If control is lost, a robot's shoulder must be stopped mechanically. A 14 mm hardened pin in a rubber bush hangs from the fixed side at radius 72; you design what hits it, mounted on the turning column.

Datum: the column's axis and flat top face, which is 164 mm across, 14 mm thick and free for your holes. Above that face, the pin's end is at 10 mm and the fixed floor at 19 mm. A reducer's flange, 115 mm across, is at 10 mm, and its screw heads hang to 6 mm, out to radius 54.5. The column must swing 170° each way from opposite the pin, and your part must meet the pin before 171.5°. The bush then gives up to 8 mm, which lets the column run on to about 177°. The blow is 11 kN, and as the pin leans it may land at your part's very tip. It must survive repeated blows without moving on the column. 400 a year.

The tooth's width sets the angle. At 9 mm it meets the pin at 180° - asin(11.5/72) = 170.8°; at 11 mm it would touch at 170.0°, with no margin.

It stands 17.5 mm high, 1.5 under the floor, and overlaps the pin by 7.5 mm. It is 21 mm long, from radius 59 to 80, clear of the flange. With R2 roots the weakest section lies 7.6 mm below the tip, where the tooth is 9.18 mm thick: 11,000 x 7.6/295 = 283 MPa. That is too much for mild steel under repeated blows, so I take 42CrMo4, bought tempered to 30 HRC and milled as it is; no later hardening distorts it.

The foot is an arc 8.5 mm high, which passes 1.5 mm under pin and flange. Its inner edge, at radius 56, clears the screw heads. Two 8 mm dowels at radius 64 take the blow in shear, and two sunk M5 screws keep the dog from tipping. It is tumbled and blackened.

The model, in CadQuery:

```python
"""Stop dog."""

import math
import cadquery as cq

TIGHT = 0.02
DOG_R, DOG_SPREAD, DOG_FOOT, DOG_TOOTH, DOG_ROOT = (56, 80), 29, 8.5, (9, 17.5, 59), 2
DOG_PCD, DOG_SCREWS, DOG_DOWELS, DOG_SUNK = 128, 22, 11, 5.2
STOP_DOWEL = 8


def polar(radius, angle, centre=(0, 0)):
    return centre[0] + radius * math.cos(math.radians(angle)), centre[1] + radius * math.sin(math.radians(angle))


CLEARANCE = {2.5: 2.9, 3: 3.4, 4: 4.5, 5: 5.5, 6: 6.6, 8: 9}
COUNTERBORE = {2.5: 5, 3: 6, 4: 8, 5: 10, 6: 11}


def dog_holes(angle):
    """Two holes, at this angle to each side of the tooth, which stands on the -x side."""
    return [polar(DOG_PCD / 2, 180 - angle), polar(DOG_PCD / 2, 180 + angle)]


(inner, outer), (width, height, nose) = DOG_R, DOG_TOOTH


def plan(thickness):
    """The dog's ring segment with rounded corners, standing on z = 0."""
    return (
        cq.Workplane("XY")
        .moveTo(*polar(inner, 180 - DOG_SPREAD))
        .lineTo(*polar(outer, 180 - DOG_SPREAD))
        .threePointArc((-outer, 0), polar(outer, 180 + DOG_SPREAD))
        .lineTo(*polar(inner, 180 + DOG_SPREAD))
        .threePointArc((-inner, 0), polar(inner, 180 - DOG_SPREAD))
        .close()
        .extrude(thickness)
        .edges("|Z")
        .fillet(2)
    )


root = width / 2 + DOG_ROOT
tooth = (
    cq.Workplane("YZ")
    .workplane(offset=-outer - 1)
    .moveTo(-root, 0)
    .lineTo(root, 0)
    .lineTo(root, DOG_FOOT)
    .threePointArc(polar(DOG_ROOT, 225, (root, DOG_FOOT + DOG_ROOT)), (width / 2, DOG_FOOT + DOG_ROOT))
    .lineTo(width / 2, height)
    .lineTo(-width / 2, height)
    .lineTo(-width / 2, DOG_FOOT + DOG_ROOT)
    .threePointArc(polar(DOG_ROOT, 315, (-root, DOG_FOOT + DOG_ROOT)), (-root, DOG_FOOT))
    .close()
    .extrude(outer + 1 - nose)
    .intersect(plan(height))
)

dog = (
    tooth.union(plan(DOG_FOOT))
    .copyWorkplane(cq.Workplane("XY", origin=(0, 0, DOG_FOOT)))
    .pushPoints(dog_holes(DOG_SCREWS))
    .cboreHole(CLEARANCE[5], COUNTERBORE[5], DOG_SUNK)
    .copyWorkplane(cq.Workplane("XY", origin=(0, 0, DOG_FOOT)))
    .pushPoints(dog_holes(DOG_DOWELS))
    .hole(STOP_DOWEL + TIGHT)
)

result = dog
```
